A furnace shutter's arm swings about a fixed shaft that hangs from an aluminium plate 10 mm thick. Design the shaft. Depths are from the plate's underside.

The plate has an 8 mm bore on the axis. Another plate lies 2 mm above it, with a 31 mm window round the axis.

- Two 7204 bearings (bore 20, 14 wide each), back to back, start at 53.5 mm. An M20 x 1 nut, 10 mm high, clamps them from below.
- A damper's case ends at 102 mm. Its rotor, 10 mm thick with flats 5.8 mm apart, reaches up to 94.5 mm and must be kept from turning, against 10 N m at most.
- Screw heads circle the shaft from 7 mm down and leave 27.5 mm free. A turning bore of 27 mm follows from 11 to 53 mm.

The closed shutter bends the shaft with 66 N m. Clean room, no plating or paint; 120 a year.

The bending moment governs. The weakest section it reaches is the grinding undercut at the top of the bearings' seat, 19.2 mm across: 66,000 / 695 mm³ = 95 MPa, before the notch adds its share. 17-4PH has ample strength for that and needs no plating. The shaft is turned, and the bearing seat is ground.

A flange 50 mm across bolts up against the plate. Four M5 screws at about 5.7 kN each keep it shut to 22.8 kN x 49 / 8 = 140 N m, since its edge is chamfered by 0.5 mm. The bare 26 mm shaft would open at 74 N m, too close to 66. The flange is 6 mm thick and passes 1 mm above the turning screw heads.

The screws stand on an 18 mm circle. Their heads fit the window, and their threads, 12 mm deep, run on into the shaft's body. A spigot of 7.96 mm centres it all.

Below the M20 x 1 thread a 17 mm tail has a slot 6 mm wide and 6.5 mm deep, which holds the rotor's flats with 0.2 mm of play.

CAD program (FreeCAD, mm):

```python
"""Pivot shaft."""

import math
import FreeCAD as App
import Part
from FreeCAD import Vector

PITCH = {2: 0.4, 3: 0.5, 4: 0.7, 5: 0.8, 6: 1, 8: 1.25}
RELIEF = {5: (3.8, 2), 6: (4.6, 2), 20: (18.4, 2)}  # behind a turned thread: across, wide
UNDERCUT, UNDERCUT_W, UNDERCUT_R = 0.4, 2.5, 1  # the grinding wheel's run-out at a shoulder
PLAY = 0.04
LIFT_Z = 150
LIFT_T = 10
HUB_H = 33
ROOT_H = 33
HOUSING_Z = ROOT_H + HUB_H
HUB_PILOT = 2
BEARING_BORE = 20
BEARING_B = 14
SHIM_T = 0.5
BEARING_Z = HOUSING_Z + HUB_PILOT + SHIM_T + BEARING_B  # where the bearings' backs meet, on a scale that has the plate's underside at LIFT_Z
SHAFT_D, SHAFT_FLANGE_D, SHAFT_FLANGE_T, SHAFT_SPIGOT, SHAFT_PCD, SHAFT_END, SHAFT_THREAD = 26, 50, 6, 8, 18, 12, 11
SHAFT_TAP = 12
SHAFT_SHOULDER = LIFT_Z - BEARING_Z - BEARING_B
SHAFT_TAIL_D, SHAFT_TAIL, SHAFT_SLOT = 17, 7, (6, 6.5)  # below the thread; its slot for the damper: wide, deep
SHAFT_L = SHAFT_SHOULDER + 2 * BEARING_B + SHAFT_END + SHAFT_TAIL
SHAFT_CENTRES = (3, 5)  # centre holes, top and bottom; the slot takes the bottom one away, so it is milled after the seat is ground
DOWN = Vector(0, 0, -1)


def circle(d, count, start=0, at=(0, 0)):
    turns = [math.radians(start + 360 * k / count) for k in range(count)]
    return [(at[0] + d / 2 * math.cos(a), at[1] + d / 2 * math.sin(a)) for a in turns]


SHAFT_SCREWS = circle(SHAFT_PCD, 4)


def drill(d, depth, place):
    """A hole down from the place."""
    return Part.makeCylinder(d / 2, depth, place, DOWN)


def tap(d, depth, place):
    """A blind thread, its core hole two pitches deeper."""
    return [drill(d, depth, place), drill(d - PITCH[d], depth + 2 * PITCH[d], place)]


def turned(*points, rounded=None):
    """Revolves a half section of (radius, z) about z. rounded: {radius: its corners}."""
    radii = {place: radius for radius, places in (rounded or {}).items() for place in places}
    corners = [Vector(x, 0, z) for x, z in points]
    edges = []
    first = last = None
    for k, point in enumerate(points):
        corner = corners[k]
        start = stop = corner
        arc = None
        if point in radii:
            radius = radii[point]
            back = (corners[k - 1] - corner).normalize()
            ahead = (corners[(k + 1) % len(corners)] - corner).normalize()
            half = back.getAngle(ahead) / 2
            start = corner + back * (radius / math.tan(half))
            stop = corner + ahead * (radius / math.tan(half))
            middle = corner + (back + ahead).normalize() * (radius / math.sin(half) - radius)
            arc = Part.Arc(start, middle, stop).toShape()
        if last is None:
            first = start
        else:
            edges.append(Part.LineSegment(last, start).toShape())
        if arc:
            edges.append(arc)
        last = stop
    edges.append(Part.LineSegment(last, first).toShape())
    return Part.Face(Part.Wire(edges)).revolve(Vector(0, 0, 0), Vector(0, 0, 1), 360)


def undercut(r, z):
    """From a ground seat up to its shoulder; the last two corners are rounded."""
    return [(r, z - UNDERCUT_W), (r - UNDERCUT, z - UNDERCUT_W + UNDERCUT), (r - UNDERCUT, z)]


def sleeve(outside, bore, length):
    return Part.makeCylinder(outside / 2, length).cut(Part.makeCylinder(bore / 2, length))


r, seat, flange, spigot = SHAFT_D / 2, BEARING_BORE / 2, SHAFT_FLANGE_D / 2, (SHAFT_SPIGOT - PLAY) / 2
relief, tail, end = undercut(seat, -SHAFT_SHOULDER), SHAFT_TAIL_D / 2, SHAFT_TAIL - SHAFT_L
# the seat is ground to k5, for the two 7204
shaft = turned((0, -SHAFT_L), (tail - 0.5, -SHAFT_L), (tail, 0.5 - SHAFT_L), (tail, end), (seat - 0.8, end), (seat, end + 0.8), *relief, (r, -SHAFT_SHOULDER), (r, -SHAFT_FLANGE_T),
               (flange - 0.5, -SHAFT_FLANGE_T), (flange, 0.5 - SHAFT_FLANGE_T), (flange, -0.5), (flange - 0.5, 0),
               (spigot, 0), (spigot, LIFT_T - 0.5), (spigot - 0.5, LIFT_T), (0, LIFT_T), rounded={UNDERCUT_R: relief[1:], 2.5: [(r, -SHAFT_FLANGE_T)]})
shaft = shaft.cut(sleeve(SHAFT_D, *RELIEF[BEARING_BORE]).translated(Vector(0, 0, end + SHAFT_THREAD)))
for z, inward, mouth in zip((LIFT_T, -SHAFT_L), (DOWN, Vector(0, 0, 1)), SHAFT_CENTRES):
    shaft = shaft.cut(Part.makeCone(mouth / 2, 0, mouth / 2 / math.tan(math.radians(30)), Vector(0, 0, z), inward))
slot_w, slot_depth = SHAFT_SLOT
shaft = shaft.cut(Part.makeBox(SHAFT_D, slot_w, slot_depth, Vector(-SHAFT_D / 2, -slot_w / 2, -SHAFT_L)))
for x, y in SHAFT_SCREWS:
    for hole in tap(5, SHAFT_TAP, Vector(x, y, 0)):
        shaft = shaft.cut(hole)

result = shaft
Part.show(result)
```
